- Two small gear wheels in a mechanical counter turn freely on this part; their bores are 1.66 mm.
- It lies in two plastic lugs with 1.62 mm holes. From the lower lug's outer face, the lugs span 0–2.1 mm and 34.8–36.8 mm.
- It is pushed in from the lower end, through both lugs and both wheels, and must stay put without further parts.
- Side load: up to 6 N anywhere between the lugs. Bend no more than 0.15 mm, or the 0.7 module teeth lose depth.
- It may not stand out beyond the lugs.
- Indoor air. 100,000 a year.

Bending settles the diameter. On the 32.7 mm between the lugs, a 1.5 mm steel pin bends 6 × 32.7³/(48 × 193,000 × 0.249) = 0.09 mm. A 1 mm pin would bend five times as much and miss the limit.

At 1.5 mm it also runs freely in the wheels and slips through both lugs. Only its last 1.8 mm is thicker: 1.7 mm, knurled, which bites into the 1.62 mm hole of the lower lug. That end enters last, so it never has to pass a wheel or the far lug. The leading end is tapered to find the holes.

The length is 36 mm, just short of the lugs' outer faces. Cold heading forms the thick end from 304 wire without waste, and the knurl is rolled.

The model, in CadQuery:

```python
"""Counter axle, along X from its thick end, which sits 0.2 mm inside the lower lug's outer face."""

import cadquery as cq

AXLE_D = 1.5
AXLE_LENGTH = 36
KNURL_D = 1.7
KNURL = 1.8
AXLE_PROFILE = [(0, KNURL_D / 2), (KNURL, KNURL_D / 2), (KNURL + 0.2, AXLE_D / 2), (AXLE_LENGTH - 0.4, AXLE_D / 2), (AXLE_LENGTH, AXLE_D / 2 - 0.15)]


axle = (
    cq.Workplane("XY")
    .polyline([(0, 0), *AXLE_PROFILE, (AXLE_LENGTH, 0)])
    .close()
    .revolve(360, (0, 0, 0), (1, 0, 0))
)

result = axle
```
